Two universal joints in a steering line sit close together, with their centres 74 mm apart. Their inner yokes stand back to back, and we need the piece that joins them for good; 20,000 a year.

Each yoke is a forging in weldable structural steel. Its back is 33 mm from its joint's centre at mid-height, slopes off by 3.5° above and below, and is about 28 mm high, with the upper and lower edges rounded by 1.5 mm. A 14 mm hole runs through the back, which is 8 mm thick. Beyond it the cross swings, so nothing may stick out there.

Steering torque is 150 N m, and one joint bends up to 31°, which raises the peak in this link. The yokes must end up in line and at the right distance. The link is painted and sits in the mud.

The torque peaks at 150/cos 31° = 175 N m. Between the yokes' backs there are only 8 mm, too little for any clamp, so the bar is welded to both. S355, turned from bar, matches the yokes and needs no heat treatment.

Shoulders 8 mm apart set the distance. Spigots of 13.96 mm centre the yokes, and at 8 mm long they end flush with the inside of each back.

The middle is 21 mm across, because a weld farther from the axis carries more torque. Chamfers of 1 mm bring its ends down to 19 mm, which opens a groove for the bead and leaves 3 mm of the back above and below. A 3 mm bead at a mean radius of 10.5 mm then has about 120 MPa in its throat. The bar itself has 96 MPa of shear.

The part in OpenSCAD (millimetres):

```openscad
// Short bar.

$fn = 96;

LINK_YOKE_L = 33;
LINK_D = 21;
LINK_SPAN = 74;
SPIGOT_D = 14;
SPIGOT_L = 8;
SPIGOT_PLAY = 0.04;
SPIGOT_LEAD = 0.8;
d = LINK_D;
length = LINK_SPAN - 2 * LINK_YOKE_L;
edge = 1;

module chamfered_cylinder(h, r, c) {
    rotate_extrude()
        polygon([
            [0, -h / 2],
            [r - c, -h / 2],
            [r, -h / 2 + c],
            [r, h / 2 - c],
            [r - c, h / 2],
            [0, h / 2]
        ]);
}

module bar() {
    chamfered_cylinder(length, d / 2, edge);
}

module spigots() {
    chamfered_cylinder(length + 2 * SPIGOT_L, (SPIGOT_D - SPIGOT_PLAY) / 2, SPIGOT_LEAD);
}

union() {
    bar();
    spigots();
}
```
